Front and rear rollers of a tracked pool cleaner are each driven by a belt from one motor shaft between them. Both should use the same pulley.
- Datum: the outer end face of the track wheel's drum, with distances outward along the axis.
- The drum is 64 mm in diameter. The track on it has a band out to 70 mm and lugs out to 84 mm, and must not walk off outward.
- Belts are AT5, 8 mm wide. The front one runs centred at 7 mm, the rear one at 16.8 mm.
- The roller turns at two thirds of the speed of a 20-tooth drive pulley.
- Torque is up to 5.1 N m, if one roller takes it all.
- The wheel's stub is a hexagon, 15 mm across flats at the datum and 14.5 mm at 23 mm.
- A separate cheek closes the outer end at 21.2 mm.
- It runs wet, with sand about.
- 40,000 a year.

The speed asks for 30 teeth. On their pitch radius of 23.9 mm, 5.1 N m is a belt pull of 214 N. Acetal carries that on moulded teeth and hardly swells in water.

The teeth run on for 18.7 mm, across both belt positions. That is what lets one pulley serve front and rear.

The inner end is a flange of 77 mm, 2.5 mm thick. It does two jobs: it guides the front belt on its inner side, and it stands 3.5 mm above the track's band, so the track can't walk off the drum. It stays below the lugs, so it doesn't touch the floor.

The bore is a hexagon that tapers with the stub, with 0.15 mm of play. It slides on by hand and needs no key or screw for the torque.

Solid, the body would sink as it cools. Pockets from the outer end leave six spokes, 2 mm thick at the flange and 1.6 mm at the outer end, between hub and toothed rim.

The part in CadQuery (millimetres):

```python
"""Roller pulley.

z runs outward along the axis, from the robot's middle plane; the datum, the drum's outer end face, is at z = 179.
"""

import math
import cadquery as cq

DRAFT = 0.6  # degrees, on the teeth, the spokes and the bore
SLOPE = math.tan(math.radians(DRAFT))
THIN = 2.5
ROOT_R = 1.2
FLANGE_D = 77
DRUM = (155, 179)
STUB_HEX = 15
BELT_PITCH = 5
BELT_WIDTH = 8
BELT_LANES = (186, 195.8)
ROLLER_TEETH = 30
PULLEY_GAP = (3.75, 2.7, 1.3)
BELT_CORD = 0.61
CHEEK_IN = 200.2


def polar(radius, degrees):
    return radius * math.cos(math.radians(degrees)), radius * math.sin(math.radians(degrees))


def hexagon(flats, root, tip):
    corners = 2 * flats / math.sqrt(3)
    shrink = 1 - 2 * SLOPE * abs(tip - root) / flats
    return (
        cq.Workplane("XY", origin=(0, 0, root))
        .polygon(6, corners)
        .workplane(offset=tip - root)
        .polygon(6, corners * shrink)
        .loft(ruled=True)
    )


def pitch_radius(teeth):
    return teeth * BELT_PITCH / (2 * math.pi)


def toothed(teeth, root, tip):
    """A ring of AT5 teeth with a gap on the x axis, true to size halfway along."""
    r, (wide, narrow, depth) = pitch_radius(teeth) - BELT_CORD, PULLEY_GAP
    gap = ((-wide / 2, 0), (-narrow / 2, depth), (narrow / 2, depth), (wide / 2, 0))

    def outline(z):
        less = SLOPE * (abs(z - root) - abs(tip - root) / 2)
        points = [
            cq.Vector(*polar(r - deep - less, 360 * k / teeth + math.degrees((along + less * math.copysign(1, along)) / r)), z)
            for k in range(teeth)
            for along, deep in gap
        ]
        return cq.Wire.makePolygon(points, close=True)

    return cq.Workplane(obj=cq.Solid.makeLoft([outline(root), outline(tip)], True))


def hex_bore(root, tip, play):
    """Fits the hexagon of a wheel's stub."""
    return hexagon(STUB_HEX + play - 2 * SLOPE * (root - DRUM[1]), root, tip)


def make_roller_pulley():
    web, r, lane = DRUM[1] + THIN, pitch_radius(ROLLER_TEETH), BELT_LANES[0] - BELT_WIDTH / 2
    height = CHEEK_IN - web

    # between six spokes
    pockets = (
        cq.Workplane("XZ")
        .moveTo((STUB_HEX + 7.4) / 2, web)
        .lineTo(r - 5, web)
        .lineTo(r - 4.6, CHEEK_IN)
        .lineTo((STUB_HEX + 6.6) / 2, CHEEK_IN)
        .close()
        .revolve(360, (0, 0, 0), (0, 1, 0))
    )
    x0, x1 = 10, r - 3.5
    less = 2 * SLOPE * height
    spoke = (
        cq.Workplane("XY", origin=((x0 + x1) / 2, 0, web))
        .rect(x1 - x0, 2)
        .workplane(offset=height)
        .rect(x1 - x0 - less, 2 - less)
        .loft(ruled=True)
    )
    for k in range(6):
        pockets = pockets.cut(spoke.rotate((0, 0, 0), (0, 0, 1), 60 * k))
    pockets = pockets.edges("not >Z").fillet(ROOT_R)

    foot = lane - web - 0.05  # in the room beside the belt
    flange = (
        cq.Workplane("XZ")
        .moveTo(0, DRUM[1])
        .lineTo(FLANGE_D / 2, DRUM[1])
        .lineTo(FLANGE_D / 2, web)
        .lineTo(r - 0.5 + foot, web)
        .tangentArcPoint((-foot, foot))
        .lineTo(0, web + foot)
        .close()
        .revolve(360, (0, 0, 0), (0, 1, 0))
    )
    return (
        flange
        .union(toothed(ROLLER_TEETH, web, CHEEK_IN))
        .cut(pockets)
        .cut(hex_bore(DRUM[1], CHEEK_IN, 0.15))
    )


result = make_roller_pulley()
```
